Each arm of our miniature library chair has a small upholstered pad, and this is its covering. It must look like the plum cloth on the seat, with no seam in view and no edge that frays.

Inside is a felt strip 28 mm long, 2.4 mm wide and 1 mm thick. The pad is glued into a recess in the top of the arm: a flat floor 29.5 mm long and 3 mm wide, about 1 mm deep, open at both sides, with 0.8 mm radii in its end corners. The pad may overhang the arm's sides slightly.

Fingers push the pad sideways with up to 2 N. We need 1,200 a year, and handwork is fine.

A flat strip of the seat's plum cloth, 0.5 mm thick, is wrapped round the felt by hand. Its two long edges meet underneath with a 0.1 mm gap, so the seam is glued down out of sight. A plain cut would leave the short ends to fray, so thin fabric glue is brushed along their cutting lines and dries before the strip is cut. They then need no hem.

Wrapped, the pad is 3.4 mm wide and 2 mm high, with fully rounded sides. It overhangs the arm by 0.2 mm on each side and stands about 1 mm above the recess, so it looks stuffed.

The cover is as long as the felt, 28 mm. That leaves about 0.75 mm at each end, so the pad lies flat on the floor instead of riding up on the corner radii. The flat underside gives about 36 mm² of glue face, which 2 N shears at under 0.1 MPa. At the pad's top the same push tips it with 4 N mm on about 9 mm³, or 0.4 MPa.

CAD program (CadQuery, mm):

```python
"""Arm pad cover. Wrapped round the felt: its hems meet underneath, and are glued to the floor of the recess."""

import cadquery as cq

CLOTH = 0.5
PAD_L, PAD_W, PAD_H, PAD_SEAM = 28, 3.4, 2, 0.1

seam = cq.Workplane("YZ").rect(PAD_SEAM, PAD_H).extrude(PAD_L / 2, both=True)

cover = (
    cq.Workplane("YZ")
    .pushPoints([(0, PAD_H / 2)])
    .slot2D(PAD_W, PAD_H)
    .pushPoints([(0, PAD_H / 2)])
    .slot2D(PAD_W - 2 * CLOTH, PAD_H - 2 * CLOTH)
    .extrude(PAD_L / 2, both=True)
    .cut(seam)
)

result = cover
```
